Design the outer skin of a bench cushion for an open-sided shuttle. People slide across it all day, and rain blows in.

Datum: the top face of the cushion's board.

- Foam: 1,110 x 428 mm at the board and about 5 mm smaller on each side at the top. It is 69 mm high, with upright corners of 57 mm radius and a top edge of 33 mm radius.
- Board: 12 mm plywood of the foam's outline, below the datum. Its underside rests on steel tubes and must stay flat.
- No water may reach the foam from above.
- Wet clothing, sun, cleaning agents and sharp buckles.
- 200 a year, two on each cart.

Water gets into a cushion through its seams, so I avoid them. The cover is one piece of vinyl-coated cloth, 1 mm thick, stretched warm over the shape of the pad. The coating keeps the rain out and the cloth resists tearing.

The shape allows this: the sides lean in by about 4°, the corners have a radius of 58 mm outside and the top edge 34 mm, so the cloth meets no sharp corner. Outside it measures 1,112 x 430 mm and 70 mm above the board.

It runs on for 12 mm down the board's edge, where it can be stapled, and ends level with the underside. Nothing is folded under, so the board still lies flat on its tubes.

The model, in CadQuery:

```python
"""Seat cover."""

from math import hypot
import cadquery as cq

BOARD_T = 12
CUSHION_H = 70
VINYL_T = 1
CUSHION = ((-556, 556, -245, 185), CUSHION_H, 58, 34)


def mound(sides, height, corner, edge, inset=0):
    """A rounded frustum on an oblong (x0, x1, y0, y1), or the parallel body inset in it."""
    x0, x1, y0, y1 = sides
    x, y = (x0 + x1) / 2, (y0 + y1) / 2
    slope = 5 / height

    def level(z):
        margin = slope * z + inset * hypot(1, slope)
        return x1 - x0 - 2 * margin, y1 - y0 - 2 * margin

    below = (
        cq.Workplane("XY", origin=(x, y, -corner))
        .box(x1 - x0 + 100, y1 - y0 + 100, 2 * corner)
    )
    return (
        cq.Workplane("XY", origin=(x, y, -corner))
        .rect(*level(-corner))
        .workplane(offset=corner + height - inset)
        .rect(*level(height - inset))
        .loft(ruled=True)
        .edges().filter(lambda e: e.BoundingBox().zlen > 1)
        .fillet(corner - inset)
        .faces(">Z").edges()
        .fillet(edge - inset)
        .cut(below)
    )


def pad_body(pad, inset=0, below=0):
    """The outside of a cover at inset 0, its foam at inset = VINYL_T."""
    body = mound(*pad, inset)
    if below:
        body = body.faces("<Z").wires().toPending().extrude(-below)
    return body


pad = CUSHION

cover = pad_body(pad, 0, BOARD_T).cut(pad_body(pad, VINYL_T, 2 * BOARD_T))

result = cover
```
